An air nozzle for cleaning dies has to be mounted on a robot's ISO 9409-1-100-6-M8 flange: 125 mm across, with a 63 mm recess 6 mm deep, six M8 threads on a 100 mm circle and an 8 mm pin standing 10 mm out on that circle, midway between two threads. The nozzle's barrel weighs about 2.5 kg and ends in a shank 49.96 mm in diameter and 40 mm long, behind a 76 mm shoulder that should rest 70 mm ahead of the flange. Its side ports must be free to point in any direction before it is locked; the place is wet with release agent, and 1,500 are needed a year.

The load is a few kilograms and every gram hangs at the end of the arm, so I use 6061. Most surfaces are round about one axis, which makes it a turned piece: a 5 mm spigot for the recess, a 14 mm thick flange and a socket for the shank, in one line.

The socket is 50 mm in diameter and starts 1 mm below the shank's end, so the barrel rests on its shoulder. Two M8 set screws lock it at any angle.

The body is turned to 88 mm and milled to a 70 mm square. Left round, it would run into the sunk seats of the flange screws, whose inner edges lie 42.5 mm from the axis. The flats clear them and leave 10 mm of wall for the set screws' threads. The screw heads are sunk 8 mm, with 6 mm of metal under them.

CAD program (CadQuery, mm):

```python
"""Tool adapter."""

import cadquery as cq

CLEAR = {3: 3.4, 4: 4.5, 5: 5.5, 6: 6.6, 8: 9, 10: 11, 12: 13.5, 16: 17.5, 20: 22}  # ISO 273
SINK = {5: 10, 6: 11, 8: 15, 10: 18, 12: 20, 16: 26}
LEAD_IN = 0.5
EASY = 0.04
FLANGE_D = 125
FLANGE_CIRCLE = 100
FLANGE_RECESS = 63
FLANGE_PIN = 8
ADAPTER_T = 14
ADAPTER_L = 70
ADAPTER_SQUARE = 70
SHANK_D = 50
SHANK_L = 40

BORE_D = 32
spigot_r = (FLANGE_RECESS - EASY) / 2
flange_r = FLANGE_D / 2
body_r = 88 / 2
bore_r = BORE_D / 2
shank_r = SHANK_D / 2
shank_z = ADAPTER_L - SHANK_L - 1

# half section (radius, z), each free edge with its lead-in
outer = [
    (spigot_r - LEAD_IN, -5),
    (spigot_r, -5 + LEAD_IN),
    (spigot_r, 0),
    (flange_r - LEAD_IN, 0),
    (flange_r, LEAD_IN),
    (flange_r, ADAPTER_T - LEAD_IN),
    (flange_r - LEAD_IN, ADAPTER_T),
    (body_r, ADAPTER_T),
    (body_r, ADAPTER_L - LEAD_IN),
    (body_r - LEAD_IN, ADAPTER_L),
]
inner = [
    (shank_r + LEAD_IN, ADAPTER_L),
    (shank_r, ADAPTER_L - LEAD_IN),
    (shank_r, shank_z),
    (bore_r + LEAD_IN, shank_z),
    (bore_r, shank_z - LEAD_IN),
    (bore_r, -5 + LEAD_IN),
    (bore_r + LEAD_IN, -5),
]
adapter = cq.Workplane("XZ").polyline(outer + inner).close().revolve(360, (0, 0, 0), (0, 1, 0))

# square body above the flange
flange_top = cq.Workplane("XY", origin=(0, 0, ADAPTER_T))
adapter = adapter.cut(
    flange_top.circle(FLANGE_D).rect(ADAPTER_SQUARE, ADAPTER_SQUARE).extrude(ADAPTER_L)
)

# screw holes and seats, pin hole
adapter = (
    adapter.copyWorkplane(flange_top)
    .polarArray(FLANGE_CIRCLE / 2, 0, 360, 6)
    .cboreHole(CLEAR[8], SINK[8], 8, depth=ADAPTER_T)
    .copyWorkplane(flange_top)
    .pushPoints([(0, FLANGE_CIRCLE / 2)])
    .hole(FLANGE_PIN, depth=ADAPTER_T)
)

# set screw threads
set_screws = (
    cq.Workplane("XZ", origin=(0, ADAPTER_SQUARE / 2, 0))
    .pushPoints([(0, 40), (0, 58)])
    .circle(8 / 2)
    .extrude(14)
)
result = adapter.cut(set_screws)
```
